This housing holds the left thruster of an underwater scooter and joins it to the handle. Datum: propeller axis, distances aft of the inlet plane.

- Duct, entering from the front: flange radius 49.9, rear face at 22; body radius 46.2 at 32, 44.3 at 107.4. Outboard key 2.2 wide, to radius 49.1, from 22 to 42.
- Inlet ring: skirt radii 50.1 to 51.75, ending at 24.4.
- Rear guard: seats at 112, radii 44.4 to 46.9.
- Handle: tube, 25.8 x 26.8 inside, centred at 70.5, rising inboard at 35.7°. Its centre line is level with the propeller axis 51.7 inboard. It is split along that line: the scooter's upper shell forms its top half, the lower shell its bottom half. At the pod wall it flares to about 27.4 x 28.1 inside.
- Handle's screw bosses: 60 inboard at 62, and 84 inboard at 70.5; 6 across above, 9.6 below, meeting 4 and 19.5 above the axis.

Three 2.1 mm leads pass into the handle. Loads: 150 N upward; 190 N aft on the duct flange, 100 from a hand on the grille and 90 from the rear guard's screws, which press the rear rim forward as hard; and 39 N of thrust forward, which the rear guard passes to the rear rim. Flooded, salt water; 30,000 a year.

Water stands on both sides of the wall, so the depth does not load it and ABS is enough. It is moulded, with slides for the side features.

A hollow tenon runs up into the handle to the second screw, 84 mm inboard. It is 25.6 x 26.6 mm outside and flares with the tube, 0.1 mm a side smaller all the way, for bonding. A 150 N knock puts about 150 x 0.054 = 8 N m on it at the pod wall. Two notches let the screw bosses through, so that they pin it, and its bore of about 22 mm passes the leads. The first notch cuts the tenon's front side right through, 60 mm inboard, where the knock makes 150 x 0.060 = 9 N m. The walls left above and below, about 13 x 2 mm each and 23 mm apart, would alone see 9000 / 23 / 26 = 15 MPa. The hand on the grille strains the cut side more: 100 x 60 = 6000 N mm, on the section modulus of about 300 mm³ that these walls and the rear side keep fore and aft, makes 20 MPa, and the thrust less than half of that. ABS yields near 40.

Eight ribs, 1.7 mm thick, end at 22 mm to stop the duct's flange. They bear on about 27 mm², so 190 N gives 7 MPa. Two rails guide the duct's key and keep the thruster from turning.

The bore steps out to 52 mm radius at the front for the ring's skirt, then narrows toward the rear rim, where the guard seats. Two small feet stand on the underside.

The part in build123d (millimetres):

```python
"""Left pod shell. Origin on the propeller axis in the inlet plane; x outboard, y aft, z up. The arm is the handle: its figures are in the scooter's coordinates, where the propeller axis lies at x = 178, z = 54.5.
Its hollow tenon fills the arm's end: it is bonded into the upper shell, and the lower shell closes on it. Its ribs take every aft load of grille and thruster."""

import math
from functools import cache
from build123d import *

POD_X, POD_Z = 178, 54.5  # propeller axes
SEAM_Z = 114  # upper shell on lower shell
WALL = 2.6
DRAFT = 0.6
LEAN = math.tan(math.radians(DRAFT))
GAP, GLUE = 0.15, 0.05  # a side: between mouldings, and for glue
BEAM = (SEAM_Z, 43.5, -75, 177)
ARM_SLOPE, ARM_Y = 35.7, 70.5
ARM_HALF, ARM_THICK, ARM_FULLNESS = 15.5, 16, 2.6
ARM_FROM, ARM_TO, ARM_STEP = 38, 138, 5
ROOT_BLEND, POD_BLEND = (7, 1.5, 9, 4.5), (5, 9, 1, 7)  # swell fore and aft, up, down, and the length over which it fades
TAN, COS = math.tan(math.radians(ARM_SLOPE)), math.cos(math.radians(ARM_SLOPE))
TENON_END, TENON_BORE = 94, (10.7, 13.3)  # the pod's hollow tenon in the arm: x of its end; half width and half height of its bore
BOSS_D = 6
WELL_D = 9.6
POD_SCREW = (118, 62, 56, 58.5, 74)
ARM_SCREW = (TENON_END, ARM_Y, 70.5, 74, 92)
POD_SKIN = [(53.8, 13.2), (54.2, 33), (53.5, 58), (51.2, 85), (47, 112)]
POD_BORE = [(44.6, 112), [(48.4, 85), (50.15, 58)], (50.8, 24.7), (51.87, 24.7), (52, 13.2)]
POD_FEET = [(21, POD_Z), (76, 53.3)]  # distance from the inlet, radius of the tip
KEY_GUIDE = [((48.1, 52.3), (1.45, 2.75), 24.7), ((47.35, 48.6), (0.7, 3.5), 97)]  # radii, distances from the key's middle and from the inlet
DUCT = [(45.7, 19.5), (49.87, 19.5), (49.9, 22), (47.6, 22), (46.2, 32), (45.3, 86), (44.3, 107.4), (42, 107.4), (42.25, 86), (43.05, 86),
        (43.6, 31), [(44.3, 24.5), (45.7, 19.5)]]
SHOULDER = [(47.85, DUCT[2][1]), (49.82, DUCT[2][1]), (49.86, 24.7), (52.3, 24.7), (48.6, 97), (47.05, 97)]
SHOULDER_T, SHOULDER_ANGLES = 1.7, (35, 55)


def arm_z(x):
    """Height of the arm's axis, which is also the seam."""
    return SEAM_Z - (abs(x) - BEAM[1]) * TAN


def outline(run, plane=Plane.XZ):
    """A face through corners; a list among them is a smooth curve from the corner before it."""
    place = lambda p: plane.from_local_coords(tuple(p))
    here, edges = place(run[0]), []
    for item in [*run[1:], run[0]]:
        spots = [place(p) for p in (item if isinstance(item, list) else [item])]
        if (spots[-1] - here).length > 1e-6:
            edges.append(Edge.make_spline([here, *spots]) if len(spots) > 1 else Edge.make_line(here, spots[0]))
        here = spots[-1]
    return Face(Wire(edges))


def block(x0, x1, y0, y1, z0, z1):
    return Solid.make_box(abs(x1 - x0), abs(y1 - y0), abs(z1 - z0), Plane((min(x0, x1), min(y0, y1), min(z0, z1))))


def rib(x0, x1, y0, y1, tip, root):
    """A rib that has these sizes at its tip and grows by its draft toward the root."""
    g = abs(root - tip) * LEAN
    (x0, x1), (y0, y1) = sorted((x0, x1)), sorted((y0, y1))
    return Solid.make_loft([Wire.make_polygon([(x0 - e, y0 - e, z), (x1 + e, y0 - e, z), (x1 + e, y1 + e, z), (x0 - e, y1 + e, z)]) for e, z in ((0, tip), (g, root))], ruled=True)


def around(solid, count, first=0):
    return [solid.rotate(Axis.Z, first + 360 * k / count) for k in range(count)]


def closed_curve(points, pace):
    """A closed spline; curves of the same pace loft without a twist."""
    run = [0]
    for a, b in zip(pace, pace[1:] + pace[:1]):
        run.append(run[-1] + math.dist(a, b))
    return Wire([Edge.make_spline([Vector(*p) for p in points], periodic=True, parameters=run)])


def arm_section(x, half, high, lift=0):
    """A rounded square, upright, round the arm's axis."""
    turns = [(math.sin(k * math.pi / 10), math.cos(k * math.pi / 10)) for k in range(20)]
    ring = [(c / (r := (abs(c) ** ARM_FULLNESS + abs(s) ** ARM_FULLNESS) ** (1 / ARM_FULLNESS)), s / r) for c, s in turns]
    return closed_curve([(x, ARM_Y + c * half, arm_z(x) + lift + s * high) for c, s in ring], ring)


@cache
def arm(t=0):
    """The left arm, with its blends into hull and pod."""
    sections = []
    for x in range(ARM_FROM - (ARM_STEP if t else 0), ARM_TO + 1, ARM_STEP):
        at_root, at_pod = math.exp(-max(x - ARM_FROM, 0) / ROOT_BLEND[3]) * (0.5 if t else 1), math.exp((x - ARM_TO) / POD_BLEND[3])
        wide, up, down = (a * at_root + b * at_pod for a, b in zip(ROOT_BLEND[:3], POD_BLEND))
        sections.append(arm_section(x, ARM_HALF - t + wide, (ARM_THICK - t) / COS + (up + down) / 2, (up - down) / 2))
    return Solid.make_loft(sections)


POD_ORIGIN = Vector(POD_X, 0, POD_Z)


def tenon_bore(start):
    """The way for the motor's leads, from x = start through the pod's wall."""
    half, high = TENON_BORE
    return Solid.make_loft([arm_section(x, half + (grow := max(ARM_TO - x, 0) / COS * LEAN), high + grow / COS) for x in (start, ARM_TO)], ruled=True).translate(-POD_ORIGIN)


def tenon_notch(screw, way):
    """The room of a screw's two bosses, which pin the tenon; it is open the given way."""
    x, y, _, top, _ = screw
    with BuildPart() as notch:
        for d, reach in ((BOSS_D + 0.4, 30), (WELL_D + 0.3, -30)):
            with BuildSketch(Plane((x, y, top + GAP), x_dir=way, z_dir=(0, 0, 1))):
                Circle(d / 2 + GAP)
                Polygon((0, -d / 2 - GAP), (8, -d / 2 - 2 * GAP), (8, d / 2 + 2 * GAP), (0, d / 2 + GAP), align=None)
            extrude(amount=reach)
    return notch.part.translate(-POD_ORIGIN)


shoulder = Solid.extrude(outline(SHOULDER, Plane.XZ.offset(3)), (0, 6, 0)) & rib(40, 60, -SHOULDER_T / 2, SHOULDER_T / 2, SHOULDER[0][1], SHOULDER[-1][1])
with BuildPart() as shell:
    revolve(outline([POD_SKIN[0], POD_SKIN[1:], (0, POD_SKIN[-1][1]), (0, POD_SKIN[0][1])], Plane.XY), Axis.Y)
    add((arm(WALL + 2 * GLUE) & block(TENON_END, POD_X, 0, 120, 0, 120)).translate(-POD_ORIGIN))
    for y, tip in POD_FEET:
        with Locations((0, y, 1.6 - tip)):
            Sphere(1.6)
    revolve(outline([(0, POD_SKIN[-1][1]), *POD_BORE, (0, POD_SKIN[0][1])], Plane.XY), Axis.Y, mode=Mode.SUBTRACT)
    for s in (1, -1):
        loft([outline([(r0, s * w0), (r1, s * w0), (r1, s * w1), (r0, s * w1)], Plane.XZ.offset(-y)) for (r0, r1), (w0, w1), y in KEY_GUIDE], ruled=True)
    add([r.rotate(Axis.X, -90) for angle in SHOULDER_ANGLES for r in around(shoulder, 4, angle)])
    add(tenon_bore(TENON_END - 1), mode=Mode.SUBTRACT)
    add([tenon_notch(POD_SCREW, (0, -1, 0)), tenon_notch(ARM_SCREW, (-1, 0, 0))], mode=Mode.SUBTRACT)

result = shell.part
```
